This is the outer frame of a glazed, roof-hinged aircraft door. It carries the pane and all the fittings and continues the body's curved surface.

Positions are y aft of the hub axis and z above ground, in mm.
- Opening corners (y, z, radius): 65, 1875, 45; -660, 1875, 400; -1250, 1245, 350; -1232, 772, 130; -300, 772, 400; 65, 1190, 550.
- A seal bears on the edge from behind, up to 16 mm inside the opening.
- A 25 mm stiffening tube runs behind the top edge and the upper half of the sloping front edge, its centre 45 mm inside the opening.
- The pane is glued behind, on a lap of 20 mm.
- Hinge plates at y = -333 and 37, each with M5 screws at z 1810, 1828 and 1846; an upright at y = 21, with M5 screws at z 1420, 1462, 1600 and 1790, brings in 550 N from a gas spring.
- A latch with a 22 mm barrel at -205, 1172.
- Two bolts hold the front and lower edges, at -1239, 960 and -142, 953 on the opening's outline. Their blocks, 40 mm wide, are glued behind, from 24 to 54 mm inside the opening.
- An armrest panel, z 1102 to 1238, y -745 to -100, with an M6 screw at -370, 1155.

Outdoor use; 100 a year.

The frame is a piece of the body's surface with a window in it. Vacuum-formed ABS gives that surface from one cheap tool; a router then cuts the outline and window. The wall is 5.8 mm. The frame is painted black, since bare ABS turns brittle in the sun.

The outline stands 4 mm inside the opening. What lies behind sets the border. Counted from the opening, the seal takes the first 16 mm, the bolts' blocks lie between 24 and 54, the tube lies between 32.5 and 57.5, and the pane's lap runs from 75 to 95, where the window starts. The border hides all four.

A tongue about 160 mm high runs forward from the rear border to back the armrest and hold the latch. Its front end is free, so it relies on the pane glued behind it.

Ten 5.5 mm holes take the screws of the hinge plates and the upright, which spread the spring's push over the plastic.

The model, in CadQuery:

```python
"""Port door frame."""

import math
import cadquery as cq

POD = [(586, -1000, -750, -550, 16, 2.4, 2.4), (596, -1305, -700, -215, 370, 3.4, 3.2), (640, -1430, -620, 30, 545, 4.8, 3.5),
       (760, -1470, -480, 295, 640, 5, 3.6), (920, -1490, -330, 540, 668, 5, 3.6), (1120, -1502, -230, 740, 685, 5, 3.6),
       (1380, -1338, -200, 910, 705, 5, 3.6), (1650, -1068, -200, 960, 695, 5, 3.6), (1830, -820, -200, 975, 680, 5, 3.6),
       (1905, -710, -200, 990, 662, 4.8, 3.6), (1935, -645, -130, 875, 630, 4.3, 3.6), (1952, -604, -50, 798, 614, 4, 3.4),
       (1980, -600, -50, 790, 610, 4, 3.4)]
RIDGE, RIDGE_W = 2.5, 400  # a faint ridge along the middle gives the halves their draft
SKIN = 5.8
SKIN_TOLERANCE = 0.1  # of the model
DOOR = [(65, 1875, 45), (-660, 1875, 400), (-1250, 1245, 350), (-1232, 772, 130), (-300, 772, 400), (65, 1190, 550)]
DOOR_GAP = 4
DOOR_BORDER = 95
ARMREST_RAIL = [(100, 1256, 0), (-692, 1248, 105), (-774, 1084, 60), (100, 1094, 0)]
ARMREST_SCREW = (-370, 1155)
BOWS_Y = (-322, 48)
BOW_T = 12
LEAF_SCREWS_Z = (1810, 1828, 1846)
PIN_L = 10.2
LONG_PIN_L = 16.2
STILE_SCREWS_Z = (1420, 1462, 1600, 1790)
LATCH_AT = (-205, 1172)
LATCH_D = 22
CLEAR = {3: 3.4, 4: 4.5, 5: 5.5, 6: 6.6, 8: 9, 10: 10.2, 12: 12.2}


def faired(rows, count, ease):
    """Rows on the cubic B-spline that the given rows control, closer together at its ends."""
    spans, out = len(rows) - 3, []
    knots = [0] * 3 + list(range(spans + 1)) + [spans] * 3
    for i in range(count):
        t = spans * (i / (count - 1) - ease * math.sin(2 * math.pi * i / (count - 1)))
        k = min(int(t), spans - 1)
        d = list(rows[k:k + 4])
        for r in (1, 2, 3):
            for j in range(3, r - 1, -1):
                a = (t - knots[k + j]) / (knots[k + j + 4 - r] - knots[k + j])
                d[j] = [p + (q - p) * a for p, q in zip(d[j - 1], d[j])]
        out.append(d[3])
    return out


def superellipse(c, s, n):
    return (abs(c) ** n + abs(s) ** n) ** (-1 / n)


def waterline(z, front, mid, rear, half, ahead, behind, count=56):
    ring = []
    for k in range(count):
        c, s = -math.sin(2 * math.pi * k / count), math.cos(2 * math.pi * k / count)
        n, long = (ahead, mid - front) if s < 0 else (behind, rear - mid)
        r = superellipse(c, s, n)
        ring.append(cq.Vector(half * r * c, mid + long * r * s, z))
    return ring


def ridge(x):
    return math.tan(math.radians(RIDGE)) * max(0, RIDGE_W - abs(x)) ** 2 / (2 * RIDGE_W)


def normals(net):
    """The outward normals of a skin. Its rings run upward; the first is flat, the last is upright."""
    out, last = [[cq.Vector(0, 0, -1)] * len(net[0])], len(net) - 1
    for j in range(1, last + 1):
        ring = net[j]
        if j < last:
            rises = [b - a for a, b in zip(net[j - 1], net[j + 1])]
        else:
            rises = [cq.Vector(0, 0, 1)] * len(ring)
        out.append([(ring[(k + 1) % len(ring)] - ring[k - 1]).cross(rise).normalized() for k, rise in enumerate(rises)])
    return out


def loop(ring):
    return cq.Wire.assembleEdges([cq.Edge.makeSpline(ring, periodic=True, parameters=list(range(len(ring) + 1)))])


def pod_net():
    net = [waterline(*row) for row in faired(POD, 31, 0.12)]
    return [[p + n * ridge(p.x if j else 0) for p, n in zip(*rows)] for j, rows in enumerate(zip(net, normals(net)))]


def pod_body(net, depth):
    """The pod as a full body, down to a depth under its skin."""
    sunk = [[p - n * depth for p, n in zip(*rows)] for rows in zip(net, normals(net))]
    return cq.Solid.makeLoft([loop(ring) for ring in sunk])


def moulded(part, tolerance=SKIN_TOLERANCE):
    """Gives a free-form skin its modelling tolerance; at the kernel's 1e-7 mm, metres of loft can't be meshed."""
    return part.scale(1e-7 / tolerance).scale(tolerance / 1e-7)


def prism(corners, inset=0, length=2500):
    """A prism along x with straight sides and round corners (y, z, radius), drawn in by inset."""
    points = [cq.Vector(u, v, 0) for u, v, _ in corners]
    turn = math.copysign(1, sum(a.cross(b).z for a, b in zip(points, points[1:] + points[:1])))
    arcs = []
    for k, p in enumerate(points):
        a, b = (p - points[k - 1]).normalized(), (points[(k + 1) % len(points)] - p).normalized()
        bend = math.atan2(a.cross(b).z, a.dot(b))
        p = p + cq.Vector(-a.y - b.y, a.x + b.x, 0) * (turn * inset / (1 + a.dot(b)))
        r = corners[k][2] and max(corners[k][2] - inset * turn * math.copysign(1, bend), min(corners[k][2], 20))
        reach = r * math.tan(abs(bend) / 2)
        arcs.append((p - a * reach, p + b * reach, r))

    profile = cq.Workplane("YZ", origin=(400, 0, 0)).moveTo(arcs[-1][1].x, arcs[-1][1].y)
    for start, end, r in arcs:
        profile = profile.lineTo(start.x, start.y)
        if r:
            profile = profile.tangentArcPoint((end.x, end.y), relative=False)
    return profile.close().extrude(length)


net = pod_net()
pod = pod_body(net, 0)
pod_inside = pod_body(net, SKIN)
pod_face = cq.Workplane(obj=pod).faces("%BSPLINE").val()


def on_skin(y, z):
    """Where a line along x from inside the pod leaves its skin, and the normal there."""
    line = cq.Edge.makeLine(cq.Vector(0, y, z), cq.Vector(2000, y, z))
    point = max((v.Center() for v in line.intersect(pod).Vertices()), key=lambda p: p.x)
    return point, pod_face.normalAt(point)


def door_screw(y, z):
    """A screw through the door's skin, in the plane of the flat piece that it holds."""
    point, n = on_skin(y, z)
    return point, cq.Vector(n.x, 0, n.z).normalized()


def drill(body, places, d):
    """Plain holes through the skin at each place."""
    for point, n in places:
        body = body.cut(cq.Workplane(obj=cq.Solid.makeCylinder(d / 2, 4 * SKIN, point - n * (2 * SKIN), n)))
    return body


LEAVES_Y = [y - (BOW_T + PIN_L) / 2 for y in BOWS_Y]
STILE_Y = LEAVES_Y[1] - LONG_PIN_L
LEAF_SCREWS = [door_screw(y, z) for y in LEAVES_Y for z in LEAF_SCREWS_Z]
STILE_SCREWS = [door_screw(STILE_Y, z) for z in STILE_SCREWS_Z]

# The opening in the door frame, with the rail that carries the armrest
door_window = (
    prism(DOOR, DOOR_BORDER)
    .cut(prism(ARMREST_RAIL))
    .edges("|X")
    .filter(lambda e: e.Center().y > -200 and 1080 < e.Center().z < 1260)  # where the rail meets the border
    .fillet(20)
)

frame = (
    prism(DOOR, DOOR_GAP)
    .intersect(cq.Workplane(obj=pod))
    .cut(cq.Workplane(obj=pod_inside))
    .cut(door_window)
)
frame = drill(frame, LEAF_SCREWS + STILE_SCREWS, CLEAR[5])
frame = drill(frame, [on_skin(*LATCH_AT)], LATCH_D + 1)
frame = drill(frame, [on_skin(*ARMREST_SCREW)], CLEAR[6])

result = cq.Workplane(obj=moulded(frame.solids().val()))
```
